A bench resistance box weighing up to 5 kg needs a floor that closes its walnut case, 353 × 125 mm outside, and rests directly on the bench without scratching it. Measured from the centre of the case, the long walls offer 2.5 mm pilot holes, 23 mm deep, at x = -138, 0 and 138 mm and y = ±57 mm, for 3.5 × 30 mm wood screws with 6.5 mm raised countersunk heads, whose domes stand 0.9 mm above the rim. The room swings between 30 and 75 % humidity over the year, which changes the moisture of wood by about 8 points, and 100 floors are needed a year.

The floor should match the case and must not split as the seasons change. I use a 10 mm walnut board, sawn and routed, with its grain lengthwise.

Across the grain, the 114 mm between the screw rows moves about 114 × 0.27 % × 8 = 2.5 mm. The front holes are therefore round, 3.8 mm, and the back ones are slots, 6.3 mm overall, with 2.5 mm of travel across the board, or 1.25 mm each way, so the board is screwed on at mid humidity. With only 1.5 mm of travel, the slots would cover about 5 of the 8 points and fall 1 mm short. Glue would defeat them.

The countersinks set the rims of the heads 1.5 mm deep, which keeps the 0.9 mm domes 0.6 mm off the bench. That leaves 30 - 8.5 = 21.5 mm of screw in the wall, short of the pilot's end.

The board measures 356 × 128 mm, so it stands out 1.5 mm all round. A 1.5 mm chamfer brings its top edge back to the wall line. On the underside, the countersinks of the slots end 1 mm inside the back edge.

The model, in FreeCAD:

```python
"""Bottom."""

import FreeCAD as App
import Part
from FreeCAD import Vector

PANEL_L = 360
PANEL_W = 132
OVERHANG = 3.5
CASE_L, CASE_W = PANEL_L - 2 * OVERHANG, PANEL_W - 2 * OVERHANG
WALL_T = 11
WALL_Y = (CASE_W - WALL_T) / 2
BOTTOM_T, BOTTOM_LIP = 10, 1.5
BOTTOM_L, BOTTOM_W = CASE_L + 2 * BOTTOM_LIP, CASE_W + 2 * BOTTOM_LIP
SCREW_HEAD = 6.5
SCREW_HOLE = 3.8
BOTTOM_SINK = 1.5  # keeps the heads off the bench
BOTTOM_SLOT = 2.5  # the bottom is not glued, and its back screws stand in slots, so that it can swell and shrink
LONG_SCREWS = (-138, 0, 138)
FRONT_SCREWS, BACK_SCREWS = ([(x, y) for x in LONG_SCREWS] for y in (-WALL_Y, WALL_Y))


def slot(x, y):
    r = SCREW_HOLE / 2
    y0, y1 = y - BOTTOM_SLOT / 2, y + BOTTOM_SLOT / 2
    a, b = Vector(x + r, y0, 0), Vector(x + r, y1, 0)
    c, d = Vector(x - r, y1, 0), Vector(x - r, y0, 0)
    outline = Part.Wire([
        Part.LineSegment(a, b).toShape(),
        Part.Arc(b, Vector(x, y1 + r, 0), c).toShape(),
        Part.LineSegment(c, d).toShape(),
        Part.Arc(d, Vector(x, y0 - r, 0), a).toShape(),
    ])
    return Part.Face(outline).extrude(Vector(0, 0, BOTTOM_T))


bottom = Part.makeBox(BOTTOM_L, BOTTOM_W, BOTTOM_T, Vector(-BOTTOM_L / 2, -BOTTOM_W / 2, 0))
rim = [e for e in bottom.Edges if e.CenterOfMass.z > BOTTOM_T - 0.001]
bottom = bottom.makeChamfer(BOTTOM_LIP, rim)

holes = [Part.makeCylinder(SCREW_HOLE / 2, BOTTOM_T, Vector(x, y, 0)) for x, y in FRONT_SCREWS]
holes += [slot(x, y) for x, y in BACK_SCREWS]
bottom = bottom.cut(holes)

mouths = [
    e
    for e in bottom.Edges
    if abs(e.CenterOfMass.z) < 0.001
    and abs(e.CenterOfMass.x) < CASE_L / 2
    and abs(e.CenterOfMass.y) < CASE_W / 2
]
bottom = bottom.makeChamfer((SCREW_HEAD - SCREW_HOLE) / 2 + BOTTOM_SINK, mouths)

result = bottom
Part.show(result)
```
